Needed: 50,000 seals a year for the top end of a transformer bushing, where a terminal cap closes an oil-filled bore.

- The seal lies in a round porcelain well, 21 mm across and 3 mm deep. The well's diameter may be 3 percent out.
- A 9.5 mm stud stands in the middle and passes through an 11 mm hole in the well's floor. Two 4 mm keyways widen the hole to 15 mm across.
- The cap's spigot, 20 mm across, enters the well by 0.7 mm. The cap then lands on the porcelain, so the seal must not hold it off.
- Before the cap is fitted, the seal must stay in the well by itself.
- Mineral oil below, weather outside, -30 to 100 °C.

The well and the spigot set the squeeze. A washer as thick as the well is deep, 3 mm, is pressed by 0.7 mm, or 23 percent. One flat thickness means that it can be cut from nitrile sheet in a single stroke of a steel-rule die, with no mould.

The outside is 21.8 mm, so it still grips a well that has fired 3 percent large, at 21.6 mm.

Rubber moves but does not shrink, so the bore has to leave it somewhere to go. At 15.8 mm the washer holds about 530 mm³, and the closed space round the stud is about 630 mm³. It fills 84 percent, and the cap can reach the porcelain.

The part in OpenSCAD (millimetres):

```openscad
// Mouth gasket.

$fn = 96;

well_d = 21;  // seat of the mouth gasket; the terminal cap lands on the ground top face round it
well_depth = 3;
mouth_gasket_d = well_d + 0.8;  // still grips a seat that has fired 3% large
mouth_gasket_bore = 15.8;  // leaves room to bulge toward the stud
mouth_gasket_t = well_depth;  // the cap's spigot, 0.7 high, squeezes it

module gasket() {
    linear_extrude(height = mouth_gasket_t)
        difference() {
            circle(d = mouth_gasket_d);
            circle(d = mouth_gasket_bore);
        }
}

gasket();
```
